- Last wheel of an exoskeleton joint's reduction: it turns the output arm.
- Chain: 4 mm pitch, 2.5 mm bushes, 2.7 mm between inner plates, centred at z = 15.5 above the base plate's underside. The driving pinion has 9 teeth; the ratio is 46 to 9.
- Arm: its flat round hub, 34 mm across, ends at z = 11 and lies under the wheel.
- Shaft: 19.04 mm through the middle, with a collar above z = 16.7.
- Load: 21.1 Nm in a stall, 5.9 Nm in regular use, both ways.
- Greased chain, no seal. The child carries the weight.
- Annual need: 20.

The ratio gives 46 teeth on a pitch circle of 58.6 mm, so a stall pulls with 21.1 / 0.0293 = 720 N. I mill the wheel from 7075, teeth and bore in one set-up so that they run true.

One aluminium tooth shouldn't take all of that pull. The gaps follow ISO 606, whose leaning flanks share it among several. The teeth are 2.4 mm thick in the 2.7 mm chain, and their tips narrow by 0.4 mm a side to lead in.

A 34 mm hub reaches down to the arm. Two 3 mm dowel holes at 13.5 mm radius pass the torque, 780 N each, which presses the holes with 780 / (3 × 5.3) = 49 MPa. Four countersunk M3 holes on the same circle only clamp. Six windows between hub and rim save weight and leave 4 mm spokes.

The model, in build123d:

```python
"""Sprocket."""

from functools import cache
from math import acos, atan2, cos, degrees, dist, pi, radians, sin, tan
from build123d import *

LEAD_IN = 0.3
WINDOW_R = 1.7
CHAIN_PITCH = 4
CHAIN_BUSH = 2.5
SPROCKET_TEETH = 46
CHAIN_Z, TOOTH_T, TOOTH_SEAT, TOOTH_TIP = 15.5, 2.4, 1.3, 0.9  # the chain's middle, then the teeth's thickness, seat radius and height over the pitch circle
TOOTH_SEAT_ANGLE, TOOTH_RELIEF, TOOTH_RELIEF_SLOPE = 135, 0.4, 30  # ISO 606 teeth: the seat's angle, and the relief on each side of a tip
TOOTH_RELIEF_L = TOOTH_RELIEF / tan(radians(TOOTH_RELIEF_SLOPE))
TOOTH_Z = (CHAIN_Z - TOOTH_T / 2, CHAIN_Z + TOOTH_T / 2)
WHEEL_SPOKES = 6
PRESS = 0.04
ARM_SEAT_D = 19
ARM_Z = 6
ARM_T = 5
ARM_HUB_R = 17
SPROCKET_BOLT_R, SPROCKET_RIM_D = 13.5, 50
SPROCKET_HEAD_SINK = 0.2
DRIVE_PIN_D = 3
UP = (Align.CENTER, Align.CENTER, Align.MIN)
MIDDLE = [(0, 0)]


def polar(r, angle, at=(0, 0)):
    return at[0] + r * cos(radians(angle)), at[1] + r * sin(radians(angle))


def level(z):
    return Plane.XY.offset(z)


def boss(d, z0, z1, spots=MIDDLE, mode=Mode.ADD):
    with Locations(*[(x, y, z0) for x, y in spots]):
        Cylinder(d / 2, z1 - z0, align=UP, mode=mode)


def bore(d, z0, z1, spots=MIDDLE):
    boss(d, z0, z1, spots, Mode.SUBTRACT)


def sink(d, z, down, spots=MIDDLE, depth=LEAD_IN):
    """A 90 degree lead-in or countersink on a hole of diameter d whose mouth is at z."""
    with Locations(*[Location((x, y, z), (180 * down, 0, 0)) for x, y in spots]):
        Cone(d / 2 + depth, d / 2, depth, align=UP, mode=Mode.SUBTRACT)


def seat(d, mouth, floor, spots=MIDDLE):
    bore(d, min(mouth, floor), max(mouth, floor), spots)
    sink(d, mouth, floor < mouth, spots)


def half_section(corners):
    """The outline of a turned piece, from (diameter, z) corners."""
    with BuildSketch(Plane.XZ) as section:
        Polygon(*[(d / 2, z) for d, z in corners], align=None)
    return section.sketch


def rounded(sketch, r):
    """The same openings with every corner at radius r, for a cutter to follow."""
    with BuildSketch() as out:
        for face in sketch.faces():
            add(Face(face.outer_wire().offset_2d(-r, Kind.INTERSECTION).offset_2d(r)))
    return out.sketch


def spoked(inner_d, outer_d, count, spoke, first=0):
    """The windows between the spokes of a wheel."""
    with BuildSketch() as windows:
        Circle(outer_d / 2)
        Circle(inner_d / 2, mode=Mode.SUBTRACT)
        with PolarLocations(inner_d / 4, count, first):
            Rectangle(outer_d, spoke, align=(Align.MIN, Align.CENTER), mode=Mode.SUBTRACT)
    return rounded(windows.sketch, WINDOW_R)


def pitch_r(teeth):
    return CHAIN_PITCH / 2 / sin(pi / teeth)


@cache
def sprocket_plan(teeth):
    """ISO 606 tooth gaps: the flanks lean back, so that several teeth share the chain's pull."""
    r, step = pitch_r(teeth), 360 / teeth
    tip_r, flank_r, seat_end = r + TOOTH_TIP, 0.12 * CHAIN_BUSH * (teeth + 2), 180 - (TOOTH_SEAT_ANGLE - 90 / teeth) / 2
    centre = polar(TOOTH_SEAT + flank_r, seat_end, (r, 0))
    centre_r = dist(centre, (0, 0))
    tip_angle = degrees(atan2(centre[1], centre[0]) - acos((centre_r ** 2 + tip_r ** 2 - flank_r ** 2) / (2 * centre_r * tip_r)))
    with BuildSketch() as plan:
        with BuildLine():
            for k in range(teeth):
                here = polar(r, k * step)
                low = [polar(TOOTH_SEAT, k * step + way * seat_end, here) for way in (-1, 1)]
                high = [polar(tip_r, k * step + way * tip_angle) for way in (-1, 1)]
                RadiusArc(high[0], low[0], -flank_r)
                ThreePointArc(low[0], polar(r - TOOTH_SEAT, k * step), low[1])
                RadiusArc(low[1], high[1], -flank_r)
                RadiusArc(high[1], polar(tip_r, (k + 1) * step - tip_angle), -tip_r)
        make_face()
    return plan.sketch


def relieve_teeth(teeth):
    """The tips narrow, and so lead in between the chain's plates."""
    inner, outer = (2 * (pitch_r(teeth) + TOOTH_TIP + way * TOOTH_RELIEF_L) for way in (-1, 1))
    for z, inward in zip(TOOTH_Z, (1, -1)):
        revolve(half_section([(inner, z), (outer, z), (outer, z + 2 * inward * TOOTH_RELIEF)]), mode=Mode.SUBTRACT)


SPROCKET_BOLTS = [polar(SPROCKET_BOLT_R, a) for a in (0, 90, 180, 270)]
DRIVE_PINS = [polar(SPROCKET_BOLT_R, a) for a in (45, 225)]


@cache
def sprocket_windows():
    return spoked(2 * ARM_HUB_R + 1, SPROCKET_RIM_D, WHEEL_SPOKES, 4)


@cache
def make_sprocket():
    with BuildPart() as wheel:
        extrude(level(TOOTH_Z[0]) * sprocket_plan(SPROCKET_TEETH), TOOTH_T, dir=(0, 0, 1))
        relieve_teeth(SPROCKET_TEETH)
        boss(2 * ARM_HUB_R, ARM_Z + ARM_T, TOOTH_Z[0])
        extrude(sprocket_windows(), TOOTH_Z[1], dir=(0, 0, 1), mode=Mode.SUBTRACT)
        seat(ARM_SEAT_D + 2 * PRESS, TOOTH_Z[1], ARM_Z)
        bore(3.2, ARM_Z, TOOTH_Z[1], SPROCKET_BOLTS)
        sink(3.2, TOOTH_Z[1], True, SPROCKET_BOLTS, 1.76 + SPROCKET_HEAD_SINK)
        seat(DRIVE_PIN_D, TOOTH_Z[1], ARM_Z, DRIVE_PINS)
    return wheel.part


result = make_sprocket()
```
